- First gear of a mini servo's train; it sits on the motor's shaft and drives a plastic wheel.
- Heights are from the end of the motor's 4 mm nose.
- Shaft: 1.0 mm, ending at 2.20. A straight knurl, 1.03 mm across, runs from 0.30 to 0.70.
- Wheel: 47 teeth, module 0.2, pressure angle 25°, profile shift -0.25, centre distance 5.6 mm. It lies between 0.90 and 1.60 and floats 0.05 mm down and 0.1 mm up.
- A wall with a 3.98 mm hole surrounds the shaft up to 0.45.
- Load: 1 mN m at stall; 24,000 rpm running free.
- Room air, where humidity changes through the year; a little grease.
- 5,000 a year for kits and 100,000 for bare servos.

The centre distance settles the teeth: 2 x 5.6 / 0.2 = 56, less 47, leaves 9. The load is small, 1 mN m / 0.9 mm = 1.1 N, so moulded PA6 is enough and cheap at this volume.

PA6 swells in humid air, so the roots are 0.1 module deeper and the teeth slightly thinner. A shift of +0.25 matches the wheel's.

The roots are 1.4 mm across and the bore 0.98 mm, which leaves a wall of 0.21 mm. A knurl pressed into that could split it. A hub 3.2 mm across and 0.55 mm high therefore takes the knurl. It clears the 3.98 mm hole and stays 0.15 mm below the wheel at its lowest.

The teeth run 1.5 mm above the hub, up to the shaft's end. That covers the 0.7 mm wheel with its float, and the pinion is simply pressed on until flush.

CAD program (CadQuery, mm):

```python
"""Pinion. The hub's underside is z = 0, which lies 0.15 above the end of the motor's nose."""

import math
import cadquery as cq

LEAD_IN = 0.3
MESHES = ((9, 47, 0.2), (9, 39, 0.25), (9, 31, 0.3), (7, 23, 0.4))
PRESSURE_ANGLE, SHIFT, BACKLASH, ROOT_ROUND = 25, 0.25, 0.1, 0.4  # degrees, then in modules
PINION_ADDENDUM, WHEEL_ADDENDUM, TIP_CLEARANCE = 0.9, 1, 0.15  # in modules
PINION_RELIEF = (0.1, 0.1, 0, 0)
PRESS = 0.02  # the bore is this much smaller than the shaft; the hub also sits on the knurl
PINION_HUB_D = 3.2
PINION_HUB_H = 0.55
PINION_FACE = 1.5
MOTOR_SHAFT_D = 1


def polar(radius, degrees):
    return radius * math.cos(math.radians(degrees)), radius * math.sin(math.radians(degrees))


def gear_outline(teeth, module, shift, addendum, dedendum, relief, turn):
    """Involute teeth with round roots; one tooth points along turn."""
    alpha, pitch = math.radians(PRESSURE_ANGLE), module * teeth / 2
    root, tip = pitch - (dedendum + relief - shift) * module, pitch + (addendum + shift) * module
    base, foot, step = pitch * math.cos(alpha), root + ROOT_ROUND * module, 360 / teeth
    start = max(base, foot)
    middle = (start + tip) / 2

    def half(radius):
        roll = math.acos(min(1, base / radius))
        return math.degrees((math.pi / 2 + 2 * shift * math.tan(alpha) - (BACKLASH + relief) / 2) / teeth + math.tan(alpha) - alpha - math.tan(roll) + roll)

    gear = cq.Workplane("XY").moveTo(*polar(foot, turn - half(foot)))
    for k in range(teeth):
        at = turn + k * step
        if foot < start:
            gear = gear.lineTo(*polar(start, at - half(start)))
        gear = (
            gear.threePointArc(polar(middle, at - half(middle)), polar(tip, at - half(tip)))
            .threePointArc(polar(tip, at), polar(tip, at + half(tip)))
            .threePointArc(polar(middle, at + half(middle)), polar(start, at + half(start)))
        )
        if foot < start:
            gear = gear.lineTo(*polar(foot, at + half(foot)))
        gear = gear.threePointArc(polar(root, at + step / 2), polar(foot, at + step - half(foot)))
    return gear.close()


def pinion_outline(mesh, toward):
    """A tooth points toward its wheel."""
    teeth, _, module = MESHES[mesh]
    return gear_outline(teeth, module, SHIFT, PINION_ADDENDUM, WHEEL_ADDENDUM + TIP_CLEARANCE, PINION_RELIEF[mesh], toward)


pinion = (
    cq.Workplane("XY")
    .circle(PINION_HUB_D / 2)
    .extrude(PINION_HUB_H)
    .union(pinion_outline(0, 180).extrude(PINION_HUB_H + PINION_FACE))
    .faces("<Z")
    .workplane(origin=(0, 0, 0))
    .cskHole(MOTOR_SHAFT_D - PRESS, MOTOR_SHAFT_D + LEAD_IN, 90)
)

result = pinion
```
